The rear wall of a driverless forklift encloses its controls and stands on a flat ledge. Measure back from the hood's hinge line and up from the ledge. The ledge ends 475 mm back and is 1000 mm wide, its rear corners cut off 200 mm at 45°; ballast inside reaches 395 mm back. Side panels end at the hinge line, ±480 mm across. The hood's underside starts 476 mm up and falls 11.5° to the rear. Two M6 screws, ±180 mm across and 20 mm under the hood, hold it shut from behind. The wall also carries an 80 mm fan with holes 71.5 mm apart, which blows out, two push buttons and a key switch of 22 mm. A bumper takes all knocks, so hands are the only load. 120 a year.

One strip of 4 mm S235, bent four times, goes round the back from side panel to side panel. The rear face stands 415 mm behind the hinge, 16 mm clear of the ballast and 60 mm inside the ledge's edge, where the bumper shields it. The 45° corners follow the ledge and give two flats of about 250 mm, one for the fan and one for the buttons.

Its top edge follows the hood: 475 mm high at the front ends, 426 at the first bends and 386 across the rear. The gap under the hood grows from about 1 to 5 mm on the way.

Nine slots of 56 × 4 mm, at a pitch of 7.5 mm, let the fan blow out and keep fingers away from it. Its blades turn right behind the 4 mm sheet: behind a slot 6 mm wide ISO 13857 asks for 10 mm to them, 6 more than there are, but behind one of 4 mm for only 2 mm. The nine leave the air as much room as six of the wider ones. The sheet is too thin for a good M6 thread, so the hood's screws get pressed-in nuts in 8.7 mm holes. The wall is laser cut, brushed, bent, welded to the ledge and powder coated.

CAD program (build123d, mm):

```python
"""Tail. The rear wall with its cut corners; its top edge follows the hood.

The wall stands on z = 0, the ledge's top; x runs forward, and the hood's hinge line is at x = -890.
Heights in the constants count from the floor, 310 below the ledge's top.
"""

import math
from itertools import pairwise
from build123d import *

SIDES = (-1, 1)  # right, left
EDGE_BREAK = 0.3  # on cut edges that a hand meets, brushed by hand
DECK_Z = 786  # underside of the decks
PANEL_T, PANEL_R = 4, 5  # sheet and inner bend radius
GUARD_T = 6
LEDGE_Z = 304
LEDGE_TOP = LEDGE_Z + GUARD_T
SIDE_Y = 480
HOOD_X = -890
HOOD_SLOPE = 11.5
TAIL_X = -1305
TAIL_PATH = [(HOOD_X - 1, SIDE_Y), (-1125, 460), (TAIL_X, 280)]
BUTTON_HOLE = 22.3
BUTTON_Z, KEY_SPOT = (630, 675), (-250, 400)
FAN_Z = 620
FAN_PITCH = 71.5
VENT_SLOT, VENT_PITCH, VENT_COUNT = (56, 4), 7.5, 9  # no wider, as the fan's blades turn right behind the sheet
HINGE_LEAF = (34, 60, 6)
HINGE_Z = DECK_Z + PANEL_T + HINGE_LEAF[2]
CLINCH_HOLE = 8.7
HOOD_SCREW_Y = 180
X = Vector(1, 0, 0)
Z = Vector(0, 0, 1)
UP = (Align.CENTER, Align.CENTER, Align.MIN)
CUT = Mode.SUBTRACT


def at(point, way=Z, along=None):
    """A place whose z points that way."""
    return Location(Plane(point, x_dir=along, z_dir=way))


def both(half):
    """An outline from its half on one side of the x axis."""
    return [*half, *[(x, -y) for x, y in reversed(half)]]


def boss(points, way, d, length, mode=Mode.ADD):
    with Locations(*[at(p, way) for p in points]):
        Cylinder(d / 2, length, align=UP, mode=mode)


def drill(points, way, d, depth):
    """Holes that start at the points and go that way."""
    boss(points, way, d, depth, CUT)


def hood_underside(x):
    slope = math.radians(HOOD_SLOPE)
    return HINGE_Z - (HINGE_LEAF[2] + PANEL_T) / math.cos(slope) - (HOOD_X - x) * math.tan(slope)


HOOD_SCREW_Z = round(hood_underside(TAIL_X)) - 20
CORNER_X, CORNER_Y = (TAIL_PATH[1][0] + TAIL_X) / 2, (TAIL_PATH[1][1] + TAIL_PATH[2][1]) / 2  # the middle of the tail's cut corners
BUTTONS = [at((CORNER_X, -CORNER_Y, z), (-1, -1, 0), (1, -1, 0)) for z in BUTTON_Z]
GRILLE = at((CORNER_X, CORNER_Y, FAN_Z), (1, -1, 0), (1, 1, 0))
FAN_HOLES = [(s * FAN_PITCH / 2, k * FAN_PITCH / 2) for s in SIDES for k in SIDES]


def wall_section(height, edge):
    with BuildSketch() as wall:
        Rectangle(PANEL_T, height, align=Align.MIN)
        if edge:
            chamfer(wall.vertices(), edge)
    return wall.sketch


edge = EDGE_BREAK

corners = [Vector(p) for p in both(TAIL_PATH)]
tops = [round(hood_underside(x) - gap - LEDGE_TOP) for (x, y), gap in zip(TAIL_PATH, (1, 2, 5))]
tops += tops[::-1]
ways = [(b - a).normalized() for a, b in pairwise(corners)]
turns = [0, *[a.get_angle(b) for a, b in pairwise(ways)], 0]
setback = [(PANEL_R + PANEL_T) * math.tan(math.radians(turn / 2)) for turn in turns]
with BuildPart() as tail:
    for k, way in enumerate(ways):
        start, end, left = corners[k] + way * setback[k], corners[k + 1] - way * setback[k + 1], Z.cross(way)
        cuts = [Plane(p, x_dir=left, z_dir=way) * wall_section(top, edge) for p, top in zip((start, end), tops[k:])]
        fall = Z * (tops[k + 1] - tops[k])
        tall, run, fall = (cuts[0], end - start, fall) if fall.Z <= 0 else (cuts[1], start - end, -fall)
        with BuildPart():  # a flat, from its taller end: level below, sloping above
            extrude(tall, run.length, dir=run)
            extrude(tall, (run + fall).length, dir=run + fall, mode=Mode.INTERSECT)
        if turns[k + 1]:
            revolve(cuts[1], Axis(end + left * (PANEL_R + PANEL_T), Z), turns[k + 1])
    with BuildSketch(Pos(0, 0, -LEDGE_TOP) * GRILLE):  # for the fan
        with GridLocations(0, VENT_PITCH, 1, VENT_COUNT):
            SlotOverall(*VENT_SLOT)
        with Locations(*FAN_HOLES):
            Circle(4 / 2)
    extrude(amount=PANEL_T, mode=CUT)
    if edge:
        vents = [rim for face in tail.faces() for wire in face.inner_wires() for rim in wire.edges() if not rim.is_closed]
        ends = tail.edges().filter_by(Axis.Z).filter_by(lambda e: e.length > tops[1])
        chamfer([*vents, *ends], edge)
    drill([(TAIL_X, s * HOOD_SCREW_Y, HOOD_SCREW_Z - LEDGE_TOP) for s in SIDES], X, CLINCH_HOLE, PANEL_T)
    drill([(TAIL_X, KEY_SPOT[0], KEY_SPOT[1] - LEDGE_TOP)], X, BUTTON_HOLE, PANEL_T)
    drill([button.position - Z * LEDGE_TOP for button in BUTTONS], (1, 1, 0), BUTTON_HOLE, PANEL_T)

result = tail.part
```
